Background: a ball screw in a benchtop mill is held endways at its motor end only. This block holds it.

Requirements, in mm from the screw axis at the block's motor-side face (y up, z away from the motor):

- Two angular contact bearings, 28 outside and 8 wide each, must be clamped by a 3 mm cap. Their rings stand 0.2 proud of the face. Cap screws M4 at x ±19, y 0.
- The block stands in a pocket 50.05 wide and 2 deep, with its floor at y -23; two M5 screws come up through it at x ±19, z 9, and reach 10 to 11 into the block.
- The pocket gives 18.45 along z.
- A saddle passes over at y 21.
- A glued rubber buffer, 8 diameter, sits 2 deep in the far face at x 19, y 0.
- Thrust: 500 N running, 1,350 N peak, both ways.
- 600 a year, two per machine.

Thrust toward the motor goes into the cap, and thrust away from it into a lip behind the bearings. I mill the block from 6061-T6 and bore the seat in the vise, then anodise it.

The seat is 15.8 mm deep for 16 mm of bearings, so the cap nips the outer rings and not the block. Behind it a 2.5 mm lip with a 24 mm bore remains. It bears on π/4 × (28² - 24²) = 163 mm², so the peak gives 1,350/163 = 8 MPa.

The foot is 50 mm wide to fit the pocket, and the block is 18.3 mm long. The peak thrust tries to tip it: 1,350 × 23/9.15 = 3,400 N, shared by two M5 screws, which their preload can hold. The top stops at 18 mm, 3 mm under the saddle. A shallow 8.5 mm recess locates the buffer.

The model, in FreeCAD:

```python
"""Fixed block.

The origin lies on the screw's axis at the motor's mounting face, so the block's motor-side face is at z = 47.7.
y is up, and z points away from the motor.
"""

import math
import FreeCAD as App
import Part
from FreeCAD import Vector

Y = Vector(0, 1, 0)
Z = Vector(0, 0, 1)
PITCH = {3: 0.5, 4: 0.7, 5: 0.8, 6: 1.0, 8: 1.25}
LEAD_IN = 0.5


def on(normal, points):
    """Places at the points, each with its z along the normal."""
    return [(Vector(*point), normal) for point in points]


def pair(half, middle=0):
    return (middle - half, middle + half)


BED_MID = 88
BED_T = 22
BED_BOTTOM, BED_TOP = pair(BED_T / 2, BED_MID)
SHOULDER = 1  # each rail is pushed against a shoulder of this height
REGISTER = 2
CENTRE_HEIGHT = 21
BEARING_D = 28
BEARING_W = 8
BLOCK_HALF, BLOCK_TOP, BLOCK_SCREW_X = 25, 18, 19
FIXED_AT, FIXED_L = 47.5, 18.5
CAP_T, CAP_NIP = 3, 0.2  # the outer rings stand proud of their block, so that the cap clamps them
BUFFER_D = 8
BUFFER_SUNK = 2
BUFFER_AT = FIXED_AT + FIXED_L - BUFFER_SUNK
TALL_GUIDE_H = 28
Y_SEAT = BED_TOP - SHOULDER
Y_SADDLE_Z = Y_SEAT + TALL_GUIDE_H
BLOCK_SCREWS = on(-Y, [(x, -CENTRE_HEIGHT - REGISTER, FIXED_AT + FIXED_L / 2) for x in pair(BLOCK_SCREW_X)])
# Like screws: m, length, grip, places. Their places lie on the face that holds them, z toward the head or nut.
Y_BLOCK_SCREWS = (5, 16, Y_SADDLE_Z - 2 * CENTRE_HEIGHT - REGISTER - BED_BOTTOM, BLOCK_SCREWS)
CAP_SCREWS = (4, 10, CAP_T + CAP_NIP, on(-Z, [(x, 0, FIXED_AT + CAP_NIP) for x in pair(BLOCK_SCREW_X)]))


def rod(places, d, start, end):
    """A cylinder along each place's z."""
    return [Part.makeCylinder(d / 2, end - start, point + normal * start, normal) for point, normal in places]


def taper(places, d_start, d_end, start, end):
    return [
        Part.makeCone(d_start / 2, d_end / 2, end - start, point + normal * start, normal)
        for point, normal in places
    ]


def seat(places, d, depth):
    """A bore that something fits, with its lead-in."""
    return rod(places, d, -depth, 0) + taper(places, d, d + 2 * LEAD_IN, -LEAD_IN, 0)


def tap_holes(places, m, depth):
    return rod(places, m, -depth, 0) + rod(places, m - PITCH[m], -depth - 2 * PITCH[m], 0)


def tap(m, length, grip, places):
    """Tapped holes: blind, 1.5 pitches past the tip."""
    return tap_holes(places, m, math.ceil(2 * (length - grip + 1.5 * PITCH[m])) / 2)


AXIS = on(Z, [(0, 0, 0)])


def bearing_block(half, below, above, start, length):
    """The blank of a bearing block, from start along z; its foot goes down into its pocket."""
    blank = Part.makeBox(2 * half, above + below + REGISTER, length, Vector(-half, -below - REGISTER, start))
    return blank.makeFillet(LEAD_IN, [e for e in blank.Edges if e.BoundBox.ZLength > length / 2])


block = bearing_block(BLOCK_HALF, CENTRE_HEIGHT, BLOCK_TOP, FIXED_AT + CAP_NIP, FIXED_L - CAP_NIP)
holes = seat(on(-Z, [(0, 0, FIXED_AT + CAP_NIP)]), BEARING_D, 2 * BEARING_W - CAP_NIP)  # two 7001
holes += rod(AXIS, BEARING_D - 4, FIXED_AT, FIXED_AT + FIXED_L)
holes += rod(on(Z, [(BLOCK_SCREW_X, 0, BUFFER_AT)]), BUFFER_D + 0.5, 0, BUFFER_SUNK)
holes += tap(*CAP_SCREWS)
holes += tap(*Y_BLOCK_SCREWS)
for hole in holes:
    block = block.cut(hole)

result = block.removeSplitter()
Part.show(result)
```
